Under a steel plate in the nose of a delivery robot hang a scanning lidar and a depth camera, and this part holds both so that their views stay aligned; 1,000 a year. From the lidar's axis at the plate's underside (mm, front negative), M4 threads in the plate lie at (±59, −22) and (±59, 15). The lidar is a 60 mm square body of 0.25 kg that reaches up through the plate; its base lies 34 below and has M3 threads at (±22, 0). The camera, 90 × 25 and 75 g, looks forward with its back at y = −36.5, centred 11.5 below the plate, with M3 threads in that back at x = ±22.5 and a 10 mm wide socket at x = 36, whose cable runs straight back beside the lidar. Over the camera the plate is cut away, from y = −34.5 forward. Bumper guides on both sides leave 180 mm of width. The robot jolts over sills, and both units must come out downward together for service.

The weight is about 3 N, so stiffness and a true angle between the two units matter more than strength. One piece of sheet gives both: mild steel S235, 2 mm, laser-cut, folded and zinc-plated. It needs no tool of its own at 1,000 a year.

The sheet is folded to a hat. The lidar stands on its floor, and two flanges 22 mm wide lie against the plate. Inside it is 92 mm wide, 16 mm more than the lidar on each side.

At the front edge a tab 58 mm wide bends up for the camera. It belongs to the same floor as the lidar's seat, so the two keep their angle when the bracket is taken off. All screw holes are plain clearance holes, since the threads are in the units and the plate. Four M4 screws from below release the whole set.

The model, in CadQuery:

```python
"""Lidar bracket. Its origin is the middle of its floor's underside: 36 below the plate's underside, and 0.5 in front of the lidar's axis.
The y and z in the constants are places in the robot."""

import math
import cadquery as cq

EYE_Z = 169.5
UPPER_Z = 181
CLEAR = {3: 3.4, 4: 4.5, 5: 5.5, 6: 6.6, 8: 8.4, 10: 10.5}
LIDAR_Y = -183
LIDAR_Z = 147
LIDAR_BODY = (60, 60, 47)
LIDAR_SCREW = 22
BRACKET_T, BRACKET_SCREWS = 2, [(59, -205), (59, -168)]
DEPTH_SCREW = 22.5
LOW_CAMERA_Y = -219.5


def both(spots):
    """The given spots on the right, and their mirror images."""
    return [(side * x, *rest) for x, *rest in spots for side in (-1, 1)]


FRONT = (0, -1, 0)
UP = (0, 0, 1)


def tab(root, out, rise, t, outline):
    """A tab bent square from a plate of thickness t, inner radius t. root lies on its outer face, level with the outside of the bend;
    outline is (across, height) from one end of the bend round to the other."""
    face = cq.Plane(root, xDir=cq.Vector(rise).cross(cq.Vector(out)), normal=out)
    left, right = outline[0][0], outline[-1][0]
    leg = (
        cq.Workplane(face)
        .polyline([(left, 2 * t), *outline, (right, 2 * t)])
        .close()
        .extrude(-t)
        .edges(cq.selectors.ParallelDirSelector(cq.Vector(out)))
        .edges(cq.selectors.DirectionMinMaxSelector(cq.Vector(rise), True))
        .fillet(3)
    )
    c = math.sqrt(0.5)
    bend = (
        cq.Workplane(cq.Plane(face.toWorldCoords((left, 2 * t, -2 * t)), xDir=out, normal=face.xDir * -1))
        .moveTo(t, 0)
        .lineTo(2 * t, 0)
        .threePointArc((2 * t * c, -2 * t * c), (0, -2 * t))
        .lineTo(0, -t)
        .threePointArc((t * c, -t * c), (t, 0))
        .close()
        .extrude(left - right)
    )
    return leg.union(bend)


def hat(inside, height, flange, t, length):
    """A hat section along y that stands on z = 0 with its floor, and has its flanges' undersides at height."""
    right = [(inside + t, 0), (inside + t, height), (inside + flange, height), (inside + flange, height + t), (inside, height + t), (inside, t)]
    channel = (
        cq.Workplane("XZ")
        .polyline(right + [(-x, z) for x, z in right[::-1]])
        .close()
        .extrude(length / 2, both=True)
    )
    for radius, corners in ((2 * t, (right[0], right[4])), (t, (right[1], right[5]))):
        channel = (
            channel.edges("|Y")
            .filter(lambda e: any(math.dist((abs(e.Center().x), e.Center().z), c) < 0.01 for c in corners))
            .fillet(radius)
        )
    return channel


BRACKET_Y = LOW_CAMERA_Y + 2 * BRACKET_T + 32

t, height = BRACKET_T, UPPER_Z - LIDAR_Z
eye = EYE_Z - LIDAR_Z + t
front = LOW_CAMERA_Y - BRACKET_Y

result = (
    hat(LIDAR_BODY[0] / 2 + 16, height, 22, t, 64)
    .union(tab((0, front, 0), FRONT, UP, t, [(-29, eye + 7), (29, eye + 7)]))
    .copyWorkplane(cq.Workplane("XY", origin=(0, 0, height + t)))
    .pushPoints([(x, y - BRACKET_Y) for x, y in both(BRACKET_SCREWS)])
    .hole(CLEAR[4], t)
    .copyWorkplane(cq.Workplane("XY", origin=(0, 0, t)))
    .pushPoints(both([(LIDAR_SCREW, LIDAR_Y - BRACKET_Y)]))
    .hole(CLEAR[3], t)
    .copyWorkplane(cq.Workplane("XZ", origin=(0, front, 0)))
    .pushPoints(both([(DEPTH_SCREW, eye)]))
    .hole(CLEAR[3], t)
)
```
